- Raises a power receptacle above a servo motor's housing and shelters the leads below it.
- Datum: a point on the housing's flat top; z up, y toward the mounting flange. The flat is 54 mm wide and ends at y -21.5.
- Housing threads: M3 at (±23.5, ±12), for 8 mm screws with serrated washers.
- Openings to enclose: a lead slot 16 x 12 mm at y -8.5, and an earth screw at (-11.5, 3), 4.4 mm high. A 4 mm pin hole at (-15.5, 15.5) must be sealed too.
- Receptacle: flange 38.1 mm square, M3 screws 29.4 mm apart; the shell behind is 28.6 mm across, and its sleeved cups reach 14 mm down.
- The receptacle's shell must be earthed to the housing through this part.
- Top no higher than z 24.3: the receptacle stands 22.2 mm above it, and the motor, with its 130 mm housing, may be 176.5 mm high.
- Hose-down and dust, up to 100 C; 20,000 a year.

Sleeved cups take 14 mm and the earth screw 4.4. At 24.3 mm the box leaves about 6 mm between them for the leads to bend.

It has to conduct as well as seal, so it is metal, die cast in A380, and neither seal may hold the faces apart. Underneath, a recess 39 mm square and 0.85 mm deep takes a 1 mm gasket, which also covers the pin hole. On top, a counterbore 1.2 mm deep takes a 1.5 mm O-ring. Both joints close metal to metal.

The foot is 54 x 41 mm and 3.2 mm thick, as wide as the flat. Round reliefs in the tower's sides make room for its screws' heads and washers, with a gusset between each pair. The port is 31 mm at the top and widens downward, so its core draws out through the open floor. A small round tab stands on the foot's front edge.

The model, in CadQuery:

```python
"""Connector box."""

import math
import cadquery as cq

DRAFT, CORE_DRAFT = 1, 2  # die castings, outside and inside
PITCH = {2.5: 0.45, 3: 0.5, 4: 0.7, 5: 0.8}
CLEAR = {2.5: 2.9, 3: 3.4, 4: 4.5, 5: 5.5}
CORD = 1.5
GLAND_DEPTH = 1.2
GASKET_SET = 0.85
TOWER_W = 40
BOX_H = 24.3
BOX_R = 3
FOOT_W, FOOT_L, FOOT_T = 54, 41, 3.2
FOOT_SCREW_X = 23.5
FOOT_SCREW_Y = 12
RELIEF_R = 5.5
GUSSET = 4.5
FOOT_TAB_R, FOOT_TAB_OUT, FOOT_TAB_H = 5, 3, 2.4  # the round tab on the foot's front edge
BOX_GASKET_W = 38.6
BOX_GASKET_PLAY = 0.2
POWER_RING_ID = 32
SHELL_HOLES = 29.4
SHELL_PORT_D = 31
SHELL_TAP = 7.2


def lean(height, angle=DRAFT):
    return height * math.tan(math.radians(angle))


def corners(x, y):
    return [(x, y), (-x, y), (-x, -y), (x, -y)]


FOOT_SCREWS = corners(FOOT_SCREW_X, FOOT_SCREW_Y)
SHELL_SCREWS = corners(SHELL_HOLES / 2, SHELL_HOLES / 2)


def rounded_block(width, length, height, taper, z=0):
    """A drafted block with rounded corners, standing on z."""
    profile = cq.Sketch().rect(width, length).vertices().fillet(BOX_R)
    return cq.Workplane("XY", origin=(0, 0, z)).placeSketch(profile).extrude(height, taper=taper)


def drill_depth(size, depth):
    """How deep the tap drill goes, at its full diameter, for a thread of that depth."""
    return round(depth + 1.6 * PITCH[size], 1)


def tapped(size, depth):
    """A blind tapped hole toward -z, with its tap drill's point."""
    core, floor = (size - PITCH[size]) / 2, -drill_depth(size, depth)
    return (
        cq.Workplane("XZ")
        .polyline([(0, 0), (size / 2, 0), (size / 2, -depth), (core, -depth), (core, floor), (0, floor - 0.6 * core)])
        .close()
        .revolve(360, (0, 0, 0), (0, 1, 0))
    )


def gasket_recess():
    width = BOX_GASKET_W + 2 * BOX_GASKET_PLAY
    return rounded_block(width, width, GASKET_SET, 5)


def connector_box_casting():
    foot = rounded_block(FOOT_W, FOOT_L, FOOT_T, 3)
    tab = cq.Solid.makeCone(
        FOOT_TAB_R,
        FOOT_TAB_R - lean(FOOT_TAB_H, 10),
        FOOT_TAB_H,
        pnt=cq.Vector(0, FOOT_L / 2 + FOOT_TAB_OUT - FOOT_TAB_R, 0),
    )
    tower = rounded_block(TOWER_W, TOWER_W, BOX_H - FOOT_T, 1.5, z=FOOT_T)

    # A gusset on each side, between the reliefs for the foot's screws
    reach = TOWER_W / 2 + GUSSET
    gussets = (
        cq.Workplane("XZ")
        .polyline([
            (-reach, FOOT_T),
            (reach, FOOT_T),
            (reach - GUSSET - 1, FOOT_T + GUSSET + 1),
            (GUSSET + 1 - reach, FOOT_T + GUSSET + 1),
        ])
        .close()
        .extrude(FOOT_SCREW_Y - 2, both=True)
    )

    relief = cq.Solid.makeCone(RELIEF_R, RELIEF_R + lean(BOX_H, 1.5), BOX_H)
    clearance = cq.Solid.makeCone(CLEAR[3] / 2 + 0.2, CLEAR[3] / 2, FOOT_T)
    port = cq.Solid.makeCone(SHELL_PORT_D / 2 + lean(BOX_H, CORE_DRAFT), SHELL_PORT_D / 2, BOX_H)

    return (
        foot.union(cq.Workplane(obj=tab))
        .union(tower)
        .union(gussets)
        .cut(cq.Workplane("XY", origin=(0, 0, FOOT_T)).pushPoints(FOOT_SCREWS).eachpoint(relief))
        .cut(cq.Workplane("XY").pushPoints(FOOT_SCREWS).eachpoint(clearance))
        .cut(cq.Workplane(obj=port))
        .cut(gasket_recess())
    )


top = cq.Workplane("XY", origin=(0, 0, BOX_H))

result = (
    connector_box_casting()
    .cut(top.circle(POWER_RING_ID / 2 + CORD).extrude(-GLAND_DEPTH))
    .cut(top.pushPoints(SHELL_SCREWS).eachpoint(tapped(3, SHELL_TAP).val()))
)
```
